- Props the curved saddle that carries a plough's share and mouldboard against the plough's leg; 140 a year.
- Datum: x along the saddle from where the leg crosses it, y square to that and backward, z up from the leg's sole. The furrow's floor is at z = −30.
- Saddle's back: a cylinder of radius 352, its axis along x at y = −250, z = 343. It ends at about z = 400.
- Leg: an upright 40 mm plate at 45° to the saddle. Its near face lies at y = x − 28.
- M12 nuts on the saddle's back at x = 170 and x = 260 need room for a socket.
- A stone puts 30 kN on the share; the web takes about half.
- Soil rubs past below.

The saddle runs away from the leg at 45°, so beyond the leg it is a free flap. A web square to it closes the wedge behind and turns the load into a push against the leg.

I set it at x = 215, midway between the two nuts, which leaves about 30 mm to each for a socket.

The front edge is cut to the 352 mm arc and lies against the saddle. The back edge is straight and just touches the leg. Because they meet at 45°, a natural groove opens there for the weld, without bevelling.

The web reaches from z = 20, 50 mm above the furrow's floor, to z = 393, just under the saddle's top. It touches the saddle over the upper 346 mm. Spread evenly there, 15 kN gives 15,000 / (346 × 10) = 4.3 N/mm². But the stone hits the share's edge at z = −30, 250 mm below the middle of that joint, which adds 15,000 × 250 / (10 × 346² / 6) = 19 N/mm² at its lower end. That makes 23 N/mm², so 10 mm S355 is ample. The laser cuts the arc, and no machining follows.

The part in FreeCAD (millimetres):

```python
"""Frog web. Here x is the brief's y, and y = 0 is the middle of the plate, at the brief's x = 215; z is the same."""

import math
import FreeCAD as App
import Part
from FreeCAD import Vector

BEAM = 140
BEAM_Z = 760
UNDER_BEAM = 720
SOLE_Z = BEAM_Z - BEAM / 2 - UNDER_BEAM  # the shares' edges
LEG_T = 40
LEG_SOLE_Z = SOLE_Z + 30
BOARD_R, BOARD_T, BOARD_BACKSET, SADDLE_T = 330, 10, 80, 12
SHARE_RAKE = 28
SHARE_W = 170
SHARE_LAND = 2.5
BOARD_Z = SOLE_Z + (BOARD_R + SHARE_LAND) * math.cos(math.radians(SHARE_RAKE)) + SHARE_W * math.sin(math.radians(SHARE_RAKE))
WEB_AT = 215
WEB_T = 10

BOARD_AXIS = Vector(BOARD_BACKSET - BOARD_R, -WEB_T / 2, BOARD_Z)
FROG_BACK_R = BOARD_R + BOARD_T + SADDLE_T

back = WEB_AT - WEB_T / 2 - LEG_T / 2 * math.sqrt(2)
front = -60
bottom = LEG_SOLE_Z + 20
top = BOARD_Z + 50

# where the frog's back meets the front and top edges
arc_low = Vector(front, -WEB_T / 2, BOARD_Z - math.sqrt(FROG_BACK_R**2 - (front - BOARD_AXIS.x)**2))
arc_mid = BOARD_AXIS + Vector(FROG_BACK_R, 0, 0)
arc_high = Vector(BOARD_AXIS.x + math.sqrt(FROG_BACK_R**2 - (top - BOARD_Z)**2), -WEB_T / 2, top)

edges = Part.makePolygon([
    arc_low,
    Vector(front, -WEB_T / 2, bottom),
    Vector(back, -WEB_T / 2, bottom),
    Vector(back, -WEB_T / 2, top),
    arc_high,
]).Edges
edges.append(Part.Arc(arc_high, arc_mid, arc_low).toShape())
web = Part.Face(Part.Wire(edges)).extrude(Vector(0, WEB_T, 0))

result = web
Part.show(result)
```
